A vertical ball screw hangs in a pair of angular-contact bearings, 42 mm outside and 24 mm high together. They sit in a block with a 42 mm bore, and their upper face lies 14 mm below the block's top. Design the cover that holds the outer rings down without any play.

The block has four M5 threads on a 38 mm square about the screw's axis. Its front face is 26 mm from that axis, and a sheet guard lies flat against it. A 26 mm sleeve turns with the screw inside your part. Above it a lock nut, 32 mm across, starts 7 mm over the block's top and must come off upward or pass through.

The screw pulls or pushes with up to 2.8 kN. Wood dust is about, and the bearings are sealed. We build 120 a year.

The cover must press on the rings, not on the block. Its spigot is therefore 14.7 mm long in a recess of 14 mm: it meets the outer rings while the flange still stands 0.7 mm clear. Narrow bearings need that much. Each may be 0.12 mm under its width, or 0.25 mm if it is made for pairing, which makes the recess up to 14.5 mm deep. A spigot of 14.2 mm would then leave the rings 0.3 mm loose. This one still holds them, with 0.2 mm left under the flange for the block's own tolerance, so no cap has to be turned to measure.

The spigot is 41.9 mm across, an easy fit in the bore. The 35 mm bore clears the turning sleeve and lets the lock nut through. The 4.5 mm left round the sleeve is open to dust, which the bearings' own seals keep out. The flange is 66 mm across and 6 mm thick, which ends just below the nut. Two flats, 52 mm apart, bring it level with the block's front face, so the guard lies flat.

An upward push of 2.8 kN takes 700 N from each M5, so each is tightened to about 3 kN. The screws stand 6 mm outside the spigot, which bends the flange's root to about 90 MPa, a third of what 6061-T6 stands. The cap is turned from bar, with flats and holes milled afterwards.

CAD program (FreeCAD, mm):

```python
"""Bearing cap, about the screw's axis; z = 0 is the flange's underside, 0.7 mm over the block's top."""

import FreeCAD as App
import Part
from FreeCAD import Vector

SIDES = (1, -1)  # right, left
CLEAR = {4: 4.5, 5: 5.5, 6: 6.6, 8: 9, 10: 11}  # ISO 273 medium
LEAD_IN = 0.5
BEARINGS = {"6202": (15, 21.4, 35, 11), "6004": (20, 27, 42, 12), "7004": (20, 27, 42, 12)}  # bore, inner ring, outside, width
THREAD_TOP = 1330
Z_BLOCK_FRONT = 26
THRUST_FOOT = 1324
THRUST_H = 44
THRUST_LIP = 35
BEARING_CAP = 66
BEARING_CAP_T = 6
BEARING_CAP_GAP = 0.7  # with bearings of full width; a narrow pair takes up to 0.5 of it
BEARING_CAP_BOLTS = 38


def square(a):
    return [(i * a / 2, j * a / 2) for i in SIDES for j in SIDES]


def slab(x, y, z):
    return Part.makeBox(x[1] - x[0], y[1] - y[0], z[1] - z[0], Vector(x[0], y[0], z[0]))


def drill(shape, places, d, depth):
    return shape.cut([Part.makeCylinder(d / 2, depth, p - Vector(0, 0, depth)) for p in places])


def turned(profile):
    """A body of revolution about z, from (diameter, z) corners."""
    points = [Vector(0, d / 2, z) for d, z in profile]
    face = Part.Face(Part.makePolygon(points + points[:1]))
    return face.revolve(Vector(0, 0, 0), Vector(0, 0, 1), 360)


CAP_SPIGOT, CAP_SPIGOT_D = THRUST_FOOT + THRUST_H + BEARING_CAP_GAP - THREAD_TOP - 2 * BEARINGS["7004"][3], BEARINGS["7004"][2] - 0.1

d, c = CAP_SPIGOT_D, LEAD_IN
cap = turned([(THRUST_LIP, -CAP_SPIGOT), (d - 2 * c, -CAP_SPIGOT), (d, c - CAP_SPIGOT), (d, 0), (BEARING_CAP, 0), (BEARING_CAP, BEARING_CAP_T), (THRUST_LIP, BEARING_CAP_T)])
cap = cap.common(slab((-BEARING_CAP, BEARING_CAP), (-Z_BLOCK_FRONT, Z_BLOCK_FRONT), (-CAP_SPIGOT, BEARING_CAP_T)))
cap = drill(cap, [Vector(x, y, BEARING_CAP_T) for x, y in square(BEARING_CAP_BOLTS)], CLEAR[5], BEARING_CAP_T)

result = cap.removeSplitter()
Part.show(result)
```
